Several sheets of a toy plow swing on one another, and we want a common rivet for these pivots.

Each pivot has two enamelled steel sheets, 1.5 mm thick. Counting from the rivet's outside end: the first sheet turns on the rivet, and has a 3.7 mm hole. The second is held fast by it, and has a 2.6 mm hole. However hard the rivet is set, the sheets must keep 0.3 mm of play in all, so that paint and sand don't lock them.

The hardest-worked pivot belongs to a hand lever and sees about 90 N across the rivet. Some ends are within reach of children's fingers. There are four in each toy, 200,000 a year.

Play that depends on how hard someone presses will vary, so a shoulder sets it. The shoulder is 3.5 mm across and 1.8 mm long: the turning sheet's 1.5 mm plus the 0.3 mm of play. The second sheet is clamped against its end.

From there a 2.5 mm shank goes through the second sheet. Its tail is bored 1.5 mm wide and rolls over to 3.9 mm across. The bore stops 0.6 mm short of the shoulder, so the neck is solid: 90 / 4.9 = 18 MPa in shear, and about 90 x 0.9 / 1.5 = 54 MPa in bending.

The head is a smooth dome, 7 mm across, which keeps the turning sheet on its 3.7 mm hole with plenty of overlap.

The rivet is cold headed from C10C. The steps get smaller toward the tail, so there is no undercut to machine.

The part in CadQuery (millimetres):

```python
"""Pivot rivet."""

import math

import cadquery as cq

T = 1.5  # sheet of frame, levers and arms
PLAY = 0.3  # between painted sheets that turn on each other
LAYER = T + PLAY
HEAD_D, HEAD_H, HEAD_RIM = 7, 1.3, 0.4
PIVOT_SHANK = 2.5
SHOULDER = 3.5
TUBE_WALL, BORE_DEPTH, CLINCH = 0.5, 0.6, 0.7
grip = LAYER + T

r, bore, s = PIVOT_SHANK / 2, PIVOT_SHANK / 2 - TUBE_WALL, SHOULDER / 2

# domed head: radius of the dome, and half of the angle from its axis to its rim
dome_h = HEAD_H - HEAD_RIM
dome_r = ((HEAD_D / 2) ** 2 + dome_h**2) / (2 * dome_h)
half = math.asin(HEAD_D / 2 / dome_r) / 2

result = (
    cq.Workplane("XZ")
    .moveTo(0, HEAD_H)
    .threePointArc(
        (dome_r * math.sin(half), HEAD_H - dome_r * (1 - math.cos(half))),
        (HEAD_D / 2, HEAD_RIM),
    )
    .lineTo(HEAD_D / 2, 0)
    .lineTo(s, 0)
    .lineTo(s, -LAYER)
    .lineTo(r, -LAYER)
    .lineTo(r, -grip)
    .lineTo(r + CLINCH, -grip)
    .threePointArc((r + 0.2, -grip - 0.55), (bore, -grip))
    .lineTo(bore, BORE_DEPTH - grip)
    .lineTo(0, BORE_DEPTH + 0.3 - grip)
    .close()
    .revolve(360, (0, 0, 0), (0, 1, 0))
)
```
